Background: the stator core of a 10-pole servo motor is a 48 mm stack of these sheets, with twelve coils, one round each tooth. About 1.37 million sheets a year.

- Rotor inside: 52 mm across, running gap 0.5 mm
- Housing outside: bore 76 ±0.015 mm, shrunk on; overlap 0.04 to 0.16 mm
- Each coil: 50 turns of wire 0.704 mm over its enamel, with 0.25 mm of insulation between coil and iron
- A winding nozzle 2 mm wide must pass between finished coils
- Flux: about 0.48 mWb a tooth, at 250 Hz rated and 500 Hz at top speed
- Sheets must hold together without glue or weld
- End insulators locate by 1.66 mm pegs, pressed into 1.6 mm holes at radius 36, one behind each tooth
- A 2 mm pin enters the rim from above, 5 mm off centre, down to 36.4 mm above the axis

At 250 to 500 Hz, iron loss decides the sheet: insulated M270-35A, 0.35 mm thick. A progressive die suits the volume.

A closed ring has no room for the nozzle beside full coils. The yoke is therefore sheared behind every slot. Eleven cuts stop at a hinge 0.45 mm wide, and the twelfth goes right through, over a small tongue that lines up the ends. Opened flat, the teeth stand about 19.5 mm apart, with about 4 mm between coils. The housing's shrink fit keeps the closed ring shut. At 96 °C, its heat at rated load, the aluminium housing outgrows the steel by about 0.06 mm, more than the least overlap; the epoxy potted round the coils then holds the ring shut, and the pin stops it from turning.

Teeth are 6.2 mm wide, so 0.48 mWb over 6.2 x 48 mm gives 1.6 T. The yoke carries half that flux and is 4.4 mm deep behind a tooth, 3.2 mm behind a slot. There a hinge's hole leaves 2.4 mm of iron, at 2.1 T; the steel saturates near 2 T. A hinge's neck is under 1 mm long and takes under 100 A of the 5000 A or so that two magnets drive, so it can stay. The seam's notch is 0.8 mm across, which leaves 2.8 mm and 1.8 T; a notch of 2.2 mm would leave 2.1 mm, at 2.4 T. Slot mouths are 2.4 mm.

The bore is 53 mm and the outside 76.09 mm. One half-sheared peg of 2 mm in each tooth presses into the next sheet. Twelve 1.6 mm holes take the insulators, and a 2.2 mm notch takes the pin.

CAD program (CadQuery, mm):

```python
"""Stator lamination. Twelve T-shaped teeth on eleven hinges. Opened flat they stand about 19.5 apart, with about 4 between two full coils for the winder's nozzle."""

from math import cos, radians, sin
import cadquery as cq

STATOR_BORE = 76
PIN_X = 5
SLOTS, STATOR_ID, STATOR_SHRINK = 12, 53, 0.09
STATOR_SHEET = 0.35
TOOTH_W, SHOE_ROOT, SHOE_TIP, YOKE_AT, SLOT_MOUTH, SLOT_R = 6.2, 27.5, 27.3, 33.65, 2.4, 0.5
STATOR_PEG_D, STATOR_PEG_R, PEG_PRESS = 2, 31, 0.02  # a half-sheared peg in each tooth locks each sheet to the next
DOWEL_D, DOWEL_R = 1.6, 36  # holes for the insulators
CUT_W, HINGE_W, HINGE_HOLE, SEAM_D, TONGUE_W, TONGUE_H = 0.02, 0.45, 0.8, 0.8, 1.4, 0.6  # the yoke is sheared behind each slot, up to a hinge; the last cut goes through
KEYWAY_W, KEYWAY_FLOOR = 2.2, 36.4  # for the pin


def polar(r, angle):
    return r * cos(radians(angle)), r * sin(radians(angle))


def turn(point, angle):
    x, y = point
    return x * cos(radians(angle)) - y * sin(radians(angle)), x * sin(radians(angle)) + y * cos(radians(angle))


TEETH = [360 / SLOTS * k for k in range(SLOTS)]
HALF_SLOT = 180 / SLOTS


def outline(points):
    """A closed outline through (u, v); (u, v, r) is a rounded corner."""
    sketch = cq.Sketch().polygon([p[:2] for p in [*points, points[0]]])
    for u, v, r in (p for p in points if len(p) == 3):
        sketch = sketch.vertices(cq.NearestToPointSelector((u, v, 0))).fillet(r).reset()
    return sketch


def slot_corners():
    """One side of a slot that lies along x, from the shoe's tip to the middle of the yoke."""
    shoe, root = (turn((x, TOOTH_W / 2), -HALF_SLOT) for x in (SHOE_ROOT, YOKE_AT))
    return [(SHOE_TIP, -SLOT_MOUTH / 2), shoe, root, (YOKE_AT / cos(radians(HALF_SLOT)), 0)]


def slot_outline():
    tip, shoe, root, middle = slot_corners()
    side = [(STATOR_ID / 2 - 1, tip[1]), (*tip, 0.3), (*shoe, SLOT_R), (*root, SLOT_R)]
    return side + [(*middle, SLOT_R)] + [(p[0], -p[1], *p[2:]) for p in side[::-1]]


def keyway_outline():
    left, right, outside = PIN_X - KEYWAY_W / 2, PIN_X + KEYWAY_W / 2, STATOR_BORE / 2 + 0.6
    return [(left, KEYWAY_FLOOR, 0.3), (right, KEYWAY_FLOOR, 0.3), (right, outside, 0.3), (left, outside, 0.3)]


STATOR_OD = STATOR_BORE + STATOR_SHRINK
HINGE_R = (STATOR_OD - HINGE_HOLE) / 2 - HINGE_W
*HINGES, SEAM = [a + HALF_SLOT for a in TEETH]


def yoke_cut(angle):
    """The sheared line behind a slot: to the hole of a hinge, or at the seam over a tongue to the notch in the rim."""
    notch = (STATOR_OD - SEAM_D) / 2
    tongue = (slot_corners()[-1][0] + notch) / 2
    line = [(tongue - TONGUE_W / 2, 0), (tongue, TONGUE_H), (tongue + TONGUE_W / 2, 0), (notch + 0.05, 0)] if angle == SEAM else [(HINGE_R - HINGE_HOLE / 4, 0)]
    return [turn(p, angle) for p in [(YOKE_AT, 0), *line]]


def yoke_cut_outline(angle):
    line, (dx, dy) = yoke_cut(angle), polar(CUT_W / 2, angle + 90)
    return [(x - dx, y - dy) for x, y in line] + [(x + dx, y + dy) for x, y in line[::-1]]


peg = STATOR_SHEET / 2
slot = outline(slot_outline())
slots = cq.Workplane("XY").placeSketch(*[slot.moved(cq.Location((0, 0, 0), (0, 0, 1), a)) for a in (*HINGES, SEAM)]).extrude(STATOR_SHEET)
yoke_cuts = cq.Workplane("XY").placeSketch(*[outline(yoke_cut_outline(a)) for a in (*HINGES, SEAM)]).extrude(STATOR_SHEET)
keyway = cq.Workplane("XY").placeSketch(outline(keyway_outline())).extrude(STATOR_SHEET)

result = (
    cq.Workplane("XY")
    .circle(STATOR_OD / 2)
    .circle(STATOR_ID / 2)
    .extrude(STATOR_SHEET)
    .cut(slots)
    .pushPoints([polar(HINGE_R, a) for a in HINGES])
    .circle(HINGE_HOLE / 2)
    .cutBlind(STATOR_SHEET)
    .pushPoints([polar(STATOR_OD / 2, SEAM)])
    .circle(SEAM_D / 2)
    .cutBlind(STATOR_SHEET)
    .cut(yoke_cuts)
    .polarArray(DOWEL_R, 0, 360, SLOTS)
    .circle(DOWEL_D / 2)
    .cutBlind(STATOR_SHEET)
    .cut(keyway)
    .polarArray(STATOR_PEG_R, 0, 360, SLOTS)
    .circle(STATOR_PEG_D / 2)
    .extrude(STATOR_SHEET + peg)
    .polarArray(STATOR_PEG_R, 0, 360, SLOTS)
    .circle((STATOR_PEG_D - PEG_PRESS) / 2)
    .cutBlind(peg)
)
```
